A compression spring tensions the belt of a sander. Design the seat that its lower end stands on.

- Datum: the spring's axis, at the face it stands on; x right, y to the rear.
- Spring: 25 mm mean diameter, 3.2 mm wire, ends ground. Force 368 N in use and 430 N when drawn back.
- A steel tongue, 20 mm wide in x and 4 mm thick, runs down the spring's middle and on through the seat. It slides 11 mm and must not rub.
- Support: a 3 mm steel sheet, from y = -5 to -2, with a window 32.2 mm wide centred on the spring. The window's lower edge is 4 mm below the datum face. The seat may be welded to it.
- Free room: to y = -29 in front, 35 mm behind, and 30 mm to the right.
- It must be fitted from behind, and its depth must set itself.
- 3,000 a year.

The seat is a flat plate, so it is laser-cut from S235 and needs no bend. It is welded to the sheet, which is also steel.

At 4 mm thick it fills the step between the window's edge and the spring's foot, so the spring force goes straight down into the sheet. The front part is 32 mm wide and enters the window with 0.2 mm of play. Behind the sheet it widens to 42 mm. These 5 mm shoulders meet the sheet's rear face and set the depth for welding.

The plate reaches 16 mm to front and rear, past the spring's 14.1 mm outer radius. A slot of 21 x 5 mm lets the tongue through with 0.5 mm all round.

About 237 N of the 430 N stands behind the sheet, on average 9 mm away. The slot reaches 0.5 mm into the front part, where only 32 - 21 = 11 mm of width remain beside it. Even if the weld at the shoulders carries nothing, that gives 237 × 9.1 / (11 × 4² / 6) = 74 MPa, far below yield.

CAD program (build123d, mm):

```python
"""Spring seat. Stands in the lower end of the sheet's window, with its shoulders behind the sheet; its origin is in the middle of the spring's foot."""

from math import radians, sin, tan
from build123d import *

CUT = Mode.SUBTRACT
SIDES = (-1, 1)
LEVER_T = 5
SEAT_W = 32
SEAT_T = 4
SEAT_SHOULDER = 5
TONGUE_W = 20
TONGUE_PLAY = 1
YOKE_T = 4
YOKE_Y = -LEVER_T / 2 - YOKE_T
SPRING_Y = -(LEVER_T + YOKE_T) / 2


def closed(edges):
    """The face inside these edges, looking up."""
    face = Face(Wire(edges))
    return face if face.normal_at().Z > 0 else -face


def outline(*corners):
    """A polygon through corners (x, y), or (x, y, radius) where one is rounded."""
    points, runs = [Vector(c[:2]) for c in corners], []
    for i, (point, corner) in enumerate(zip(points, corners)):
        if len(corner) == 2:
            runs.append([point])
            continue
        a, b = ((points[(i + k) % len(points)] - point).normalized() for k in SIDES)
        half, r = radians(a.get_angle(b)) / 2, corner[2]
        runs.append([point + a * (r / tan(half)), point + (a + b).normalized() * (r / sin(half) - r), point + b * (r / tan(half))])
    edges = []
    for run, following in zip(runs, runs[1:] + runs[:1]):
        if len(run) == 3:
            edges.append(Edge.make_three_point_arc(*run))
        if (following[0] - run[-1]).length > 1e-6:
            edges.append(Edge.make_line(run[-1], following[0]))
    return closed(edges)


half, face = SEAT_W / 2, YOKE_Y - SPRING_Y
side = [(half, -half, 2), (half, face), (half + SEAT_SHOULDER, face), (half + SEAT_SHOULDER, half, 5)]
with BuildPart() as seat:
    with BuildSketch():
        add(outline(*[(s * x, *rest) for s in SIDES for x, *rest in side[::s]]))
        RectangleRounded(TONGUE_W + TONGUE_PLAY, YOKE_T + TONGUE_PLAY, TONGUE_PLAY / 2, mode=CUT)
    extrude(amount=-SEAT_T)

result = seat.part
```
